- The part closes the back of a gas-tight process chamber, between two side walls 299 mm apart and between a deck and a roof 258 mm apart.
- Datum: the lower left inner corner; x right, z up, depth measured back from the inner face.
- Deck and roof each have a 2 mm sealing cord at depth 3, and 5.5 mm holes at depth 8.5, at x 14, 104, 194 and 284.
- The side walls are flat, with 5.5 mm holes at depth 8.5, at z 20, 92, 185 and 240. Nothing seals these two joints yet.
- A rubber buffer with an M4 stud sits inside at x 277, z 105. A carriage may push on it with 105 N.
- A bulkhead stands at depth 18.
- Pressure: 70 mbar at most. Argon, metal powder, about 50 °C.
- 60 a year.

Pressure is no problem: 7 kPa on 299 x 258 mm is 540 N. The edges decide the thickness. The cord lies at depth 3 and an M5 thread is centred at 8.5, so it ends at 11. A 15 mm plate leaves 4 mm of metal behind it, and stays 3 mm off the bulkhead.

The wall is milled from 6061 plate and left bare. Each edge takes four M5 threads, 13 mm deep.

The side joints still need a seal, and the side walls are flat there. So each end of this wall gets an upright groove, 2.6 mm wide and 1.5 mm deep, at depth 3. A 2 mm cord in it meets the cords of deck and roof at the corners.

The buffer's M4 hole is blind, 9 mm deep, so that it can't leak.

CAD program (FreeCAD, mm):

```python
"""Rear wall, in the machine's coordinates: the brief's datum lies at x 71, y 417, z 545, and depth runs along y."""

import FreeCAD as App
import Part
from FreeCAD import Vector
import math

X, Y, Z = Vector(1, 0, 0), Vector(0, 1, 0), Vector(0, 0, 1)


class Bolts:
    """A screwed joint: its screws, their places on the joint face, the way they go in, and the length they clamp."""
    def __init__(self, d, length, points, way, grip):
        self.d = d
        self.length = length
        self.points = points
        self.way = way
        self.grip = grip


def span(size, middle=0):
    return middle - size / 2, middle + size / 2


def grown(ends, by):
    return ends[0] - by, ends[1] + by


def mid(ends):
    return (ends[0] + ends[1]) / 2


def length_of(ends):
    return ends[1] - ends[0]


PITCH = {3: 0.5, 4: 0.7, 5: 0.8, 6: 1, 8: 1.25, 16: 2}
BUFFER_STUD = 4
DECK_Z = (525, 545)
BED = DECK_Z[1]  # the powder's surface
WALL = 15
ROOM_X, ROOM_Y, ROOM_Z = (71, 370), (43, 417), (BED, 803)
OUTER_Y = grown(ROOM_Y, WALL)
CORD_GROOVE = 2.6
CORD_DEPTH = 1.5
CORD_Y = grown(ROOM_Y, 3)
SCREW_Y = grown(ROOM_Y, 8.5)
RIM = [(x, SCREW_Y[1]) for x in (85, 175, 265, 355)]
CORNER_Z = (565, 637, 730, 785)
FLOOR_BOLTS = Bolts(5, 25, [Vector(x, y, BED) for x, y in RIM], Z, 14.5)
ROOF_BOLTS = Bolts(5, 25, [Vector(x, y, ROOM_Z[1]) for x, y in RIM], -Z, 14.5)
REAR_WALL_BOLTS = [Bolts(5, 20, [Vector(x, SCREW_Y[1], z) for z in CORNER_Z], way, 9.5)
                   for x, way in zip(ROOM_X, (X, -X))]
RAIL_HEIGHT = 16
GUIDE_Z = 650
CARRIAGE_X = (ROOM_X[1] - RAIL_HEIGHT - 12, ROOM_X[1] - RAIL_HEIGHT)
RECOATER_BUFFERS = [Vector(mid(CARRIAGE_X), y, GUIDE_Z) for y in ROOM_Y]


def block(x, y, z):
    """A box between three pairs of levels."""
    return Part.makeBox(length_of(x), length_of(y), length_of(z), Vector(x[0], y[0], z[0]))


def tapped(bolts):
    """The tapped holes of a joint, three pitches deeper than its screws reach."""
    depth = math.ceil(bolts.length - bolts.grip + 3 * PITCH[bolts.d])
    return [Part.makeCylinder(bolts.d / 2, depth, p, bolts.way) for p in bolts.points]


wall = block(ROOM_X, (ROOM_Y[1], OUTER_Y[1]), ROOM_Z)
cuts = [block(span(2 * CORD_DEPTH, x), span(CORD_GROOVE, CORD_Y[1]), ROOM_Z) for x in ROOM_X]
for bolts in (FLOOR_BOLTS, ROOF_BOLTS, *REAR_WALL_BOLTS):
    cuts += tapped(bolts)
cuts.append(Part.makeCylinder(BUFFER_STUD / 2, 9, RECOATER_BUFFERS[1], Y))

result = wall.cut(cuts)
Part.show(result)
```
